The battery of a delivery robot slides out through an opening in its side panel. This door closes it. Sizes are from the middle of the rebate around the opening and from the rebate's floor.

- Rebate: 111 x 71 mm, corners 6 mm, 3 mm deep. The door should lie flush with the panel.
- Opening behind it: 106 mm wide, from 31.5 mm below the middle to 33 mm above. A collar runs 10 mm inwards from the rebate's floor and widens by 1 degree a side.
- Battery: its face is 16 mm behind the rebate's floor.
- A notch in the panel, meant for a finger behind the lower edge, is 28 mm wide, reaches 4 mm below the rebate and runs through into the opening. Its middle is 3 mm to the right, seen from outside.
- Opens by hand without tools, and stays shut over door sills.
- 1,500 a year, indoors, matching the panel's surface.

A flush door that opens by finger suggests a snap fit with no loose parts. At this volume a mould pays, and ABS gives both the surface and springy hooks.

The plate is 3 mm thick to fill the rebate, and 110.4 x 70.4 mm, which leaves a 0.3 mm seam all round. It rests on the rebate's floor, so the hooks only have to hold it outwards.

Under a straight lower edge, notch and seam would leave 4.3 mm, room for a fingernail but not for a fingertip. So the lower edge has a cut-out over the notch, 28 mm wide and 10 mm high, which gives the finger 14.3 mm. The battery's face shows through it, which I accept indoors.

One hook stands at each end, 10 mm wide and 1.6 mm thick. Its barb catches behind the collar by about 0.5 mm. Going in, it bends 0.7 mm over 10.75 mm: 1.5 x 1.6 x 0.7 / 10.75² = 1.5 % strain, which I accept for a door that is opened only now and then, provided that the hooks' roots are rounded. In sharp corners the strain would be much higher and the hooks might crack, so the roots have a radius of 0.5 mm. To make room for it, the hooks' outer faces stand 0.6 mm inside the opening's edge, which leaves 0.1 mm beside the rounding.

The barb's back slopes at 40 degrees, so a pull frees it. I estimate some 40 N, to be tested. The hooks end 13.3 mm in, short of the battery.

The part in OpenSCAD (millimetres):

```openscad
// Hatch. The battery door: two hooks snap behind the opening's collar.
//
// Drawn lying flat: y runs up the panel, and z outwards from the rebate's floor.

$fn = 96;

EPS = 1;
GAP = 0.3;  // seam between two covers
WALL = 3;
HATCH_W = 111;
HATCH_H = 71;
HATCH_LEDGE = 2.5;
HATCH_COLLAR = 10;

// the cut-out over the panel's notch
FINGER_X = 3;
FINGER_W = 28;
FINGER_H = 10;

HOOK_W = 10;
HOOK_T = 1.6;
BARB = 1.3;
BARB_RAMP = 40;  // the ramp, in degrees, lets go at a pull of some 40 N
HOOK_R = 0.5;  // at the roots, which would crack if they were sharp
HOOK_X = HATCH_W / 2 - HATCH_LEDGE - 0.1 - HOOK_R;
BARB_DEEP = HATCH_COLLAR + 0.75;
HOOK_L = BARB_DEEP - BARB / tan(BARB_RAMP);
HOOK_END = BARB_DEEP + 2.5;
HOOK_TAPER = 0.3;  // the hook's inner side leans out by this much at its end

function arc(x, y, r, from, to, steps = 24) =
    [for (i = [0:steps]) let (a = from + (to - from) * i / steps) [x + r * cos(a), y + r * sin(a)]];

module oblong(w, h, r) {
    offset(r = r) square([w - 2 * r, h - 2 * r], center = true);
}

module hook_profile() {
    lean = atan(HOOK_TAPER / HOOK_END);
    inner_x = HOOK_X - HOOK_T - HOOK_R / tan((90 + lean) / 2);  // centre of the inner root's rounding
    polygon(concat(
        arc(HOOK_X + HOOK_R, -HOOK_R, HOOK_R, 90, 180),
        [
            [HOOK_X, -HOOK_L],
            [HOOK_X + BARB, -BARB_DEEP],
            [HOOK_X + 0.1, -HOOK_END],
            [HOOK_X - HOOK_T + HOOK_TAPER, -HOOK_END]
        ],
        arc(inner_x, -HOOK_R, HOOK_R, lean, 90),
        [[inner_x, 1], [HOOK_X + HOOK_R, 1]]  // lies within the plate
    ));
}

module hook() {
    rotate([90, 0, 0])
        linear_extrude(HOOK_W, center = true)
            hook_profile();
}

union() {
    difference() {
        linear_extrude(WALL)
            oblong(HATCH_W - 2 * GAP, HATCH_H - 2 * GAP, 6 - GAP);
        translate([FINGER_X, GAP - HATCH_H / 2, -EPS])
            linear_extrude(WALL + 2 * EPS)
                oblong(FINGER_W, 2 * FINGER_H, 2);
    }
    hook();
    mirror([1, 0, 0]) hook();
}
```
